Inside the door of a gun cabinet, this arm turns the handle's movement into the slide of a plate that draws the bolts. It is driven only by friction, so that a forced handle slips.
- Spindle: a 12 mm square with its corners rounded to 15.9 mm. The arm must be free to turn on it.
- Two brass plates, 32 mm across, grip the arm from both sides with about 3 kN. They turn with the spindle and slip at 15 Nm.
- A 10 mm drive pin with an 8 mm spigot is welded into the arm. It runs in an upright slot of the sliding plate.
- 60° of turn, equal to both sides of upright, must move the plate 25 mm.
- The friction faces stay dry; the rest is greased.
- One for each cabinet, 2,000 a year.

The radius follows from the stroke: 12.5 / sin 30° = 25 mm from spindle to pin. At that distance the 10 mm pin also stays 4 mm clear of the friction plates.

Round the spindle the arm is a 32 mm disc, so the brass plates bear on it over their whole face. It runs out to a 22 mm wide tip round the pin. The spindle's hole is 16.2 mm, which turns freely on the rounded corners, and the spigot's hole is 8.2 mm.

At the slip torque the pin is loaded with 15 / 0.025 = 600 N across the arm. Beside the spindle's hole, 17 mm away, that is 10 Nm on at least 22 x 6 mm, or 21 MPa. So 6 mm S355 is ample, and it stays flat under the clamping force. I laser cut and deburr it, since a burr would score the brass, and zinc plate it once the pin is welded in.

The part in OpenSCAD (millimetres):

```openscad
// Crank. Squeezed between the two clutch plates, which drive it until the handle is forced.

$fn = 96;

THICK = 6;
TURN = 60;
CRANK_R = 25;
CRANK_D = 32;
CRANK_TIP_D = 22;
STROKE = round(2 * CRANK_R * sin(TURN / 2));
CRANK_PIN = [-STROKE / 2, CRANK_R * cos(TURN / 2)];
PLAY = 0.4;
PIN_SPIGOT = 8;
SPINDLE_D = 16;

module arm() {
    hull() {
        circle(d = CRANK_TIP_D);
        translate(CRANK_PIN) circle(d = CRANK_TIP_D);
    }
}

module crank() {
    linear_extrude(THICK)
        difference() {
            union() {
                circle(d = CRANK_D);
                arm();
            }
            circle(d = SPINDLE_D + PLAY / 2);
            translate(CRANK_PIN) circle(d = PIN_SPIGOT + PLAY / 2);
        }
}

crank();
```
